Design the back plate of a belt box that carries a 3 kg servo above a drive shaft. Datum: the shaft's axis and the housing's side face.

- Housing: four M6 at ±27 across, ±18 up; a 46.93 mm centring ring stands out 2.8.
- Large pulley: 79 over its belt, from 9 outward; the shaft's neck behind it, through the plate, is 19 thick.
- Motor pulley: 38 across, axis 133.1 up. Belt 20 wide, from 10 outward.
- Motor plate: 76 wide, 80 high, enters 8 deep from the housing side. It needs 8 mm of vertical travel about 135 up. Four M5 threads at ±30, ±10 from its middle lock it; an M3 thread in its top edge, 4.5 outward, lifts it.
- Cover: four M4 at ±37.5 across, 37.5 below and 183.5 above the shaft.

The belt pulls 380 N. Stay within 50 below the shaft. 200 a year.

The plate has to take the motor from one side and the belt from the other, so it is milled from both faces of a 15 mm piece of 6061-T6.

- **Motor side:** a pocket 8 mm deep, 76.2 mm wide and 88 mm high guides the motor plate and gives 8 mm of travel. Four slots, 13.5 x 5.5 mm, let the locking screws follow. The top wall holds the lifting screw, and an M3 set screw from one edge takes up the 0.2 mm side play.
- **Belt side:** the belt's room is sunk 7.5 mm, which leaves 1.5 mm behind the large pulley. An 82 mm round gives its belt 1.5 mm all round.

The housing screws are countersunk, because the pulley runs just over them. A 47 mm recess, 3 mm deep, takes the centring ring. The outline is 86 x 232 mm, which leaves 2 mm of wall beside the pulley, where only the cover bears.

The part in CadQuery (millimetres):

```python
"""Box plate.

The shaft's axis runs along y at x = 0, z = 50, and the housing's side face is y = 60; +y points outward and +z up.
"""

import cadquery as cq

PITCH = {3: 0.5, 4: 0.7, 5: 0.8, 6: 1, 8: 1.25}  # ISO metric coarse
CLEAR = {3: 3.4, 4: 4.5, 5: 5.5, 6: 6.6}
HEAD_BORE = {3: 6.5, 4: 7.5, 5: 9.5, 6: 11}
SINK = {3: 6.9, 6: 13.7}  # for ISO 10642 heads
LEAD_IN = 0.5  # chamfer of bores, seats and shaft ends

SHAFT_Z = 50
BODY_W = 120
SIDE_Y = BODY_W / 2
POCKET_R = 3.5
DRIVE_BEARING = (20, 47, 14, 28.6)  # 6204
BOX_SCREW = (27, 18)  # from the shaft
INPUT_Y = 69
PILOT_IN = 3
BOX_W = 86
BOX_Z0 = 7
BOX_Z1 = 239
BOX_BEVEL = 3
BOX_PLATE_T = 15
BOX_Y = SIDE_Y + BOX_PLATE_T
BOX_BAY_Y = INPUT_Y - 1.5  # the belt's room is sunk into the plate, so that the belt runs over the motor's shaft
BOX_WALL = 3
BOX_CORNER = 5.5
SHAFT_HOLE = 30
WHEEL_ROOM_D = 82  # round the input pulley, in plate and cover
BELT_ROOMS = [(BOX_Z0 + BOX_WALL, 163, BOX_W - 2 * BOX_WALL), (131, 211, 48)]  # in the plate, round the belt and the motor pulley: from, to, width
MOTOR_W = 80
MOTOR_Y = 55
MOTOR_PLATE_T = 13
SADDLE_Y = MOTOR_Y + MOTOR_PLATE_T
LOCK_SCREW = (30, 10)
SLIDE_TRAVEL = 8
SADDLE_Z = 185
SPIGOT_W = 76
SADDLE_W = SPIGOT_W + 0.2
SADDLE_H = MOTOR_W + SLIDE_TRAVEL
TENSION_Y, GIB_Y, GIB_Z = 64.5, 66, 175

BOX_H = BOX_Z1 - BOX_Z0
BOX_MID_Z = (BOX_Z0 + BOX_Z1) / 2

plate = (
    cq.Workplane("XZ", origin=(0, SIDE_Y, BOX_MID_Z))
    .rect(BOX_W, BOX_H)
    .extrude(-BOX_PLATE_T)
    .edges("|Y")
    .chamfer(BOX_BEVEL)
)

# bearing seat with its lead-in, and the shaft's hole
plate = (
    plate.copyWorkplane(cq.Workplane("XZ", origin=(0, SIDE_Y, SHAFT_Z)))
    .cboreHole(SHAFT_HOLE, DRIVE_BEARING[1], PILOT_IN)
    .faces("<Y")
    .edges("%CIRCLE")
    .chamfer(LEAD_IN)
)

# the motor plate slides in this pocket
saddle = (
    cq.Workplane("XZ", origin=(0, SIDE_Y, SADDLE_Z))
    .rect(SADDLE_W, SADDLE_H)
    .extrude(-(SADDLE_Y - SIDE_Y))
    .edges("|Y")
    .fillet(POCKET_R)
)
plate = plate.cut(saddle)

# room for the input pulley, the belt and the motor pulley
plate = (
    plate.copyWorkplane(cq.Workplane("XZ", origin=(0, BOX_Y, SHAFT_Z)))
    .circle(WHEEL_ROOM_D / 2)
    .cutBlind(BOX_Y - BOX_BAY_Y)
)
for z0, z1, width in BELT_ROOMS:
    plate = (
        plate.copyWorkplane(cq.Workplane("XZ", origin=(0, BOX_Y, (z0 + z1) / 2)))
        .slot2D(z1 - z0, width, 90)
        .cutBlind(BOX_Y - BOX_BAY_Y)
    )

# lock slots
plate = (
    plate.copyWorkplane(cq.Workplane("XZ", origin=(0, BOX_Y, SADDLE_Z)))
    .rarray(2 * LOCK_SCREW[0], 2 * LOCK_SCREW[1], 2, 2)
    .slot2D(CLEAR[5] + SLIDE_TRAVEL, CLEAR[5], 90)
    .cutBlind(BOX_Y - SADDLE_Y)
)

# housing
plate = (
    plate.copyWorkplane(cq.Workplane("ZX", origin=(0, BOX_BAY_Y, SHAFT_Z)))
    .rarray(2 * BOX_SCREW[1], 2 * BOX_SCREW[0], 2, 2)
    .cskHole(CLEAR[6], SINK[6], 90)
)

# cover: M4 threads, drilled deeper for chips under the tap
plate = (
    plate.copyWorkplane(cq.Workplane("ZX", origin=(0, BOX_Y, BOX_MID_Z)))
    .rarray(BOX_H - 2 * BOX_CORNER, BOX_W - 2 * BOX_CORNER, 2, 2)
    .cboreHole(4 - PITCH[4], 4, 9, 9 + 3 * PITCH[4])
)

# tension screw
plate = (
    plate.copyWorkplane(cq.Workplane("XY", origin=(0, TENSION_Y, BOX_Z1)))
    .cboreHole(CLEAR[3], HEAD_BORE[3], 4, BOX_Z1 - SADDLE_Z - SADDLE_H / 2)
)

# set screw against the motor plate
plate = (
    plate.copyWorkplane(cq.Workplane("ZY", origin=(-BOX_W / 2, GIB_Y, GIB_Z)))
    .cskHole(3, 3.8, 90, (BOX_W - SADDLE_W) / 2)
)

result = plate
```
